We need the piece that joins a garden tap to its wall socket and closes the ball chamber. All distances are upstream from the ball's centre.

- Wall socket: G 1/2, 13 mm deep. The fitter uses tape and a 21 mm open spanner.
- Handle: sweeps a 24.7 mm radius about the datum. Leave at least 10 mm for fingers between it and the wall.
- Tap body: M18 x 1 internal thread from its rear face at 12 mm to 5.2 mm; 21.5 mm outside. The adapter is screwed home with anaerobic sealant, which seals and locks this thread.
- Seat ring: 14.08 mm across, 2.5 mm thick, pressed in, its back at 8.7 mm within 0.03. Waterway 9 mm.

It carries 25 bar at test and a 200 N sideways hose tug, applied 34 mm downstream of the datum and 33 mm below the pipe. Outdoor use. Keep it light: metal is the main cost of this tap. 100,000 a year.

Cut from 26 mm bar, this piece would start at 192 g and end near 65 g. So it is hot forged in brass CW617N, then drilled and turned from both ends and chromed.

The collar's back is at 37.5 mm, which leaves 12.8 mm for fingers. The G 1/2 thread is 10 mm long plus a 1.5 mm relief, so 11.5 mm enters the socket. In front of the collar stand 4 mm of free hexagon, 21 mm across flats.

The bore is 14 mm and narrows to 9 mm only near the seat, which saves about 25 g. The weakest section is the inlet relief, 18.4 mm over the 14 mm bore. The tug bends it by 14.6 N m and twists it by 6.7 N m: about 39 MPa in all.

The spigot's shoulder meets the body at 12 mm. The 14 mm seat pocket is measured from that face, so its depth alone places the seat. Chamfers of 0.3 mm lead the ring in.

The model, in FreeCAD:

```python
"""Inlet adapter."""

import FreeCAD as App
import Part
from FreeCAD import Vector
from math import cos, radians, sin, tan

CHAMFER = 0.6
THREAD_LEAD = 1.3
BORE = 9
INLET_D = 20.955
JOINT_D = 18
SEAT_BACK = 8.7
POCKET_D, SEAT_LEAD = 14, 0.3  # the seats are pressed in over a chamfer
REAR = -12
DRILL_POINT = 118
INLET_END, COLLAR_BACK, COLLAR_FRONT, HEX_END, HEX_CONE = -49, -37.5, -34.3, -30.3, 1.5
COLLAR_D, HEX_AF, HEX_BLEND, TUBE_D, LIP_D, LIP_W = 25.5, 21, 0.6, 19, 21.3, 0.5
INLET_BORE, INLET_BORE_END = 14, -16
INLET_RELIEF_D, SPIGOT_RELIEF_D, RELIEF_W = 18.4, 16.6, 1.5  # both threads end in a groove
SPIGOT_END = -6.1


def point(d):
    """Length of a drill's cone."""
    return d / 2 / tan(radians(DRILL_POINT / 2))


def turned(rows, rounds=()):
    """A solid of revolution about z from rows of (diameter, z); rounds are (row, radius)."""
    points = [Vector(d / 2, 0, z) for d, z in rows]
    section = Part.Face(Part.makePolygon(points + points[:1]))
    solid = section.revolve(Vector(0, 0, 0), Vector(0, 0, 1), 360)
    for row, radius in rounds:
        corner = [
            e for e in solid.Edges
            if isinstance(e.Curve, Part.Circle)
            and abs(e.Curve.Radius - points[row].x) < 1e-4
            and abs(e.Curve.Center.z - points[row].z) < 1e-4
        ]
        solid = solid.makeFillet(radius, corner)
    return solid


def adapter_outside():
    """Along z: inlet thread, collar, spanner hexagon, tube, lip and the spigot that screws into the body."""
    lip = REAR - LIP_W
    corner_r = HEX_AF / 2 / cos(radians(30))
    corners = [Vector(corner_r * cos(radians(a)), corner_r * sin(radians(a)), COLLAR_BACK) for a in range(30, 390, 60)]
    hexagon = Part.Face(Part.makePolygon(corners + corners[:1])).extrude(Vector(0, 0, HEX_END + HEX_CONE - COLLAR_BACK))
    hexagon = hexagon.makeFillet(2, [e for e in hexagon.Edges if abs(e.Vertexes[0].Z - e.Vertexes[-1].Z) > 1])
    hexagon = hexagon.common(
        turned([(0, COLLAR_BACK), (COLLAR_D, COLLAR_BACK), (COLLAR_D, HEX_END), (TUBE_D - 2, HEX_END + HEX_CONE), (0, HEX_END + HEX_CONE)])
    )
    # The rim between the flats and the cone
    rim = [
        e for e in hexagon.Edges
        if not isinstance(e.Curve, Part.Line) and HEX_END < e.CenterOfMass.z < HEX_END + HEX_CONE - 0.1
    ]
    hexagon = hexagon.makeFillet(HEX_BLEND, rim)
    return hexagon.fuse(
        turned([(0, INLET_END), (INLET_D - 2 * THREAD_LEAD, INLET_END), (INLET_D, INLET_END + THREAD_LEAD),
                (INLET_D, COLLAR_BACK - RELIEF_W), (INLET_RELIEF_D, COLLAR_BACK - RELIEF_W), (INLET_RELIEF_D, COLLAR_BACK),
                (COLLAR_D, COLLAR_BACK), (COLLAR_D, COLLAR_FRONT - 0.3), (TUBE_D, COLLAR_FRONT),
                (TUBE_D, lip - 0.5), (LIP_D, lip), (LIP_D, REAR), (SPIGOT_RELIEF_D, REAR), (SPIGOT_RELIEF_D, REAR + RELIEF_W),
                (JOINT_D, REAR + RELIEF_W), (JOINT_D, SPIGOT_END - CHAMFER), (JOINT_D - 2 * CHAMFER, SPIGOT_END), (0, SPIGOT_END)],
               [(7, 1), (9, 0.8)])
    ).removeSplitter()


# Inlet bore, passage and seat pocket
result = adapter_outside().cut(
    turned([(0, INLET_END), (INLET_BORE, INLET_END), (INLET_BORE, INLET_BORE_END), (BORE, INLET_BORE_END + point(INLET_BORE - BORE)),
            (BORE, -SEAT_BACK), (POCKET_D, -SEAT_BACK), (POCKET_D, SPIGOT_END - SEAT_LEAD), (POCKET_D + 2 * SEAT_LEAD, SPIGOT_END),
            (0, SPIGOT_END)])
)
Part.show(result)
```
